This is the fixed axle of a hub-motor wheel. z runs from the wheel's middle toward the cable end, in mm; angles run from straight back (x) over the top (y).

- Fork: inner faces at z ±49.5, plates 4 thick, slots 12 wide with walls facing -35° and 145°. Nuts M14 x 1.5, 7 thick, on 2.5 washers, go on with threadlocker at 20 N m.
- Bearings, bore 17: from 29.5 to 39.5 on both sides. On the short side a 1 mm shim and 0.1 play lie inboard. Seal lips run at 42 to 46.
- Stator carrier: bore 20 H7, z -19 to 5, pressed on from the short end. Key 6 x 6 x 28, centred at z -12, 225°.
- Circuit board: bore 22.2, at z 26, to be centred.
- Cable: 7.8 over its sleeve, bend radius 20, leaves at 0° beyond the nut. Its cores come out at 0° between z 6 and 26.

The bearings bring 1,470 N together, at worst 1,280 N on one and 190 N on the other; the carrier brings 10 N m. We need 10,000 a year.

The shaft must carry a wheel's load and still let a cable through. I turn it from 42CrMo4 bar, mill it and grind the seats.

Diameters fall from a 22 mm collar toward both ends, so every part with a bore goes on from an end. The collar stops the carrier and centres the board. The seat is 20.06 mm for a press fit. A 19.9 mm pilot before it lets the carrier find the key before the seat grips.

An 8 mm bore takes the 7.8 mm sleeve. It stops at z 6.5, so the keyed seat stays solid. At worst one fork plate holds 1,100 N; at the bored journal, 1,100 N x 17 mm = 18.7 N m on 459 mm³ gives 41 MPa. A window 7.94 mm wide lets the cores out.

The short end reaches z -64, because plate, washer and nut end at -63. The long end runs to 74.5 for a slot slanted at 30°; the bent cable rises past the thread only at about z 66. Flats 12 mm across pass the torque to the fork. A nut's 20 N m / (0.2 x 14 mm) pulls with 7.1 kN: 108 MPa on the bored thread's 66 mm², and 210 MPa on the 34 mm² where a shoulder meets the fork. The nuts must go no tighter.

The model, in build123d:

```python
"""Shaft."""

from math import cos, radians, sin, tan
from build123d import *

LEAD_IN = 0.5
BEARING_BORE = 17
BEARING_Z = 29.5
SHIM_T = 1
END_PLAY = 0.1
SHIM_Z = SHIM_T + END_PLAY - BEARING_Z
SHORT_END, LONG_END = -64, 74.5
SHOULDER_Z = 49.5
THREAD_D = 14
THREAD_CHAMFER = 1
FLATS, FLATS_CLOCK = 12, -35
JOURNAL_D = BEARING_BORE - 0.01  # h6
SEAT_D, SEAT_PRESS, SEAT_Z = 20, 0.06, -17  # H7/v6, still tight in a hot carrier
PILOT_D = 19.9  # on it the carrier slides 5 onto the key's full width before the seat grips
COLLAR_D, COLLAR_Z = 22, 5
CABLE_BORE, CABLE_BORE_Z, DRILL_POINT = 8, 6.5, 1.45
SLOT_W = 7.94
WINDOW_Z = (6.5, 25.5)
EXIT_Z, EXIT_ANGLE = 58, 30
KEY_W, KEY_L, KEY_Z, KEY_CLOCK = 6, 28, -12, 225  # DIN 6885 A
KEYWAY_SHAFT = 3.5
KEYWAY_W, KEYWAY_L = KEY_W - 0.02, KEY_L + 0.2  # P9 in the shaft


def polar(r, angle, z=0):
    return Vector(r * cos(radians(angle)), r * sin(radians(angle)), z)


def half_section(points, rounds=()):
    """A profile of (radius, z) points to revolve about Z; rounds: (index of a point, radius)."""
    with BuildSketch(Plane.XZ) as profile:
        with BuildLine():
            Polyline(*points, close=True)
        make_face()
        for index, radius in rounds:
            fillet(profile.vertices().sort_by_distance(points[index])[0], radius)
    return profile.sketch


def shaft_short_side():
    """The shaft's outside, from the short end to the collar."""
    thread, journal, pilot, seat = THREAD_D / 2, JOURNAL_D / 2, PILOT_D / 2, (SEAT_D + SEAT_PRESS) / 2
    return [(thread - THREAD_CHAMFER, SHORT_END), (thread, SHORT_END + THREAD_CHAMFER), (thread, -SHOULDER_Z),
            (journal - 0.3, -SHOULDER_Z), (journal, -SHOULDER_Z + 0.7), (journal, SHIM_Z), (pilot - 0.3, SHIM_Z), (pilot, SHIM_Z + 0.5),
            (pilot, SEAT_Z - 1), (seat, SEAT_Z), (seat, COLLAR_Z), (COLLAR_D / 2, COLLAR_Z)]


def shaft_long_side():
    """The shaft's outside, from the long end to the collar."""
    thread, journal = THREAD_D / 2, JOURNAL_D / 2
    return [(thread - THREAD_CHAMFER, LONG_END), (thread, LONG_END - THREAD_CHAMFER), (thread, SHOULDER_Z),
            (journal - 0.3, SHOULDER_Z), (journal, SHOULDER_Z - 0.7), (journal, BEARING_Z), (COLLAR_D / 2 - 0.3, BEARING_Z), (COLLAR_D / 2, BEARING_Z - 0.3)]


def window_outline():
    with BuildSketch(Plane.YZ) as outline:
        with Locations((0, sum(WINDOW_Z) / 2)):
            SlotOverall(WINDOW_Z[1] - WINDOW_Z[0], SLOT_W, rotation=90)
    return outline.sketch


bore = [(CABLE_BORE / 2 + LEAD_IN, LONG_END), (CABLE_BORE / 2, LONG_END - LEAD_IN), (CABLE_BORE / 2, CABLE_BORE_Z), (0, CABLE_BORE_Z - DRILL_POINT)]
keyway_floor = Plane(polar(SEAT_D / 2 - KEYWAY_SHAFT, KEY_CLOCK, KEY_Z), x_dir=(0, 0, 1), z_dir=polar(1, KEY_CLOCK))
slant = Plane.XY.offset(EXIT_Z).rotated((0, EXIT_ANGLE, 0))
beyond = EXIT_Z + THREAD_D / tan(radians(EXIT_ANGLE))
with BuildPart() as shaft:
    revolve(half_section([(0, SHORT_END)] + shaft_short_side() + shaft_long_side()[::-1] + bore), Axis.Z)
    for side in (-1, 1):
        with BuildSketch(Plane.XY.offset(side * SHOULDER_Z).rotated((0, 0, FLATS_CLOCK))):
            with GridLocations(FLATS + 4, 0, 2, 1):
                Rectangle(4, THREAD_D)
        extrude(amount=side * (LONG_END - SHOULDER_Z), mode=Mode.SUBTRACT)
    with BuildSketch(keyway_floor):
        SlotOverall(KEYWAY_L, KEYWAY_W)
    extrude(amount=KEY_W, mode=Mode.SUBTRACT)
    # The cores come out of the bore through this window, into the carrier's recess.
    extrude(window_outline(), COLLAR_D, mode=Mode.SUBTRACT)
    # The cable leaves the long end through a slanted slot.
    with BuildSketch(slant):
        Circle(SLOT_W / 2)
    extrude(amount=2 * THREAD_D, mode=Mode.SUBTRACT)
    with BuildSketch(Plane.XZ):
        Polygon((0, EXIT_Z), (THREAD_D, beyond), (0, beyond), align=None)
    extrude(amount=SLOT_W / 2, both=True, mode=Mode.SUBTRACT)

result = shaft.part
```
